Background: this piston drives the rod of an air cylinder with 25 mm bore and carries its seal and guide ring. Datum: the face on which a carrier's 13.9 mm hub presses from below.

- Two-way seal 25 x 19 x 2.3 mm.
- Split guide ring 25 x 23 x 2.5 mm below the datum, where the carrier's 24.4 mm flange closes the space at −2.6 mm.
- Ring magnet 20 x 14 x 2.5 mm around the hub; it may take no load.
- Rod shoulder, 9.3 mm across, at +5.6 mm, with a 7.46 mm stub through the piston. O-ring 7.5 x 1.5 seals the stub.
- A polyurethane buffer 17 mm across and 2.25 mm thick sits at +4.1 mm. It must stay on without glue; its bore widens from 12.0 mm to 12.7 mm over the first 1.5 mm.
- 10 bar from either side, 15 bar proof; 453 N side force on the guide ring; clamping force 2 kN.
- 6,000 a year.

Everything here is round and must share one axis, so the piston is turned from 6061-T6 bar, with bore, O-ring seat, seal groove and skirt cut in one chucking.

The body is 24.4 mm across, 0.3 mm clear of the bore all round, so only seal and guide ring touch. The groove is 2.5 mm wide and leaves lands 0.8 mm thick. At 15 bar a land bends with 1.5 × 2.7² / 2 ÷ (0.8² / 6) = 51 MPa.

The guide ring runs on a 22.97 mm skirt, which bears 453 / (23 × 2.5) = 8 MPa. The skirt's 20.4 mm bore clears the magnet, so side force passes around it.

The O-ring seat is 9.9 mm across and squeezes the cord by about 19 % on the stub. Its mouth is open, and the carrier's hub closes it. On top a dovetail hub, 12.0 mm at the root and 12.7 mm at the tip, holds the buffer by its own stretch.

CAD program (FreeCAD, mm):

```python
"""Piston. Carries the seal in its groove and the guide ring on its skirt; z = 0 is the floor inside the skirt."""

import math
import FreeCAD as App
import Part
from FreeCAD import Vector


def tan(degrees):
    return math.tan(math.radians(degrees))


LEAD_IN = 0.3
SEAL_LEAD_ANGLE = 30  # of the mouths that seals enter
PISTON_D, PISTON_LENGTH, PISTON_GROOVE_D, PISTON_GROOVE_WIDTH = 24.4, 4.1, 19.0, 2.5
PISTON_LAND = (PISTON_LENGTH - PISTON_GROOVE_WIDTH) / 2
GUIDE_BORE = 23.0
GUIDE_WIDTH = 2.5
SKIRT_D, SKIRT_BORE = GUIDE_BORE - 0.03, 20.4
BARB_D, BARB_ROOT_D, BARB_HEIGHT = 12.7, 12.0, 1.5  # dovetail hub that keeps the buffer
PISTON_BORE = 7.5
ROD_RING_SEAT_D = 9.9
ROD_RING_SEAT_DEPTH = 2.2
ROD_RING_LEAD = 0.7


def half_section(points):
    """Half section of a round piece from (diameter, z) corners."""
    corners = [Vector(d / 2, 0, z) for d, z in points]
    return Part.Face(Part.makePolygon(corners + corners[:1]))


def lead_mouth(bore, lead):
    """Diameter at which a lead-in for a seal begins."""
    return bore + 2 * lead * tan(SEAL_LEAD_ANGLE)


land, top = PISTON_LAND, PISTON_LENGTH + BARB_HEIGHT
section = [
    (ROD_RING_SEAT_D, ROD_RING_LEAD), (lead_mouth(ROD_RING_SEAT_D, ROD_RING_LEAD), 0), (SKIRT_BORE, 0), (SKIRT_BORE, LEAD_IN - GUIDE_WIDTH),
    (SKIRT_BORE + 2 * LEAD_IN, -GUIDE_WIDTH), (SKIRT_D - 2 * LEAD_IN, -GUIDE_WIDTH), (SKIRT_D, LEAD_IN - GUIDE_WIDTH), (SKIRT_D, 0),
    (PISTON_D, 0), (PISTON_D, land), (PISTON_GROOVE_D, land), (PISTON_GROOVE_D, PISTON_LENGTH - land),
    (PISTON_D, PISTON_LENGTH - land), (PISTON_D, PISTON_LENGTH - LEAD_IN), (PISTON_D - 2 * LEAD_IN, PISTON_LENGTH),
    (BARB_ROOT_D, PISTON_LENGTH), (BARB_D, top), (PISTON_BORE + 2 * LEAD_IN, top), (PISTON_BORE, top - LEAD_IN),
    (PISTON_BORE, ROD_RING_SEAT_DEPTH), (ROD_RING_SEAT_D, ROD_RING_SEAT_DEPTH),
]
piston = half_section(section).revolve(Vector(0, 0, 0), Vector(0, 0, 1), 360)

result = piston
Part.show(result)
```
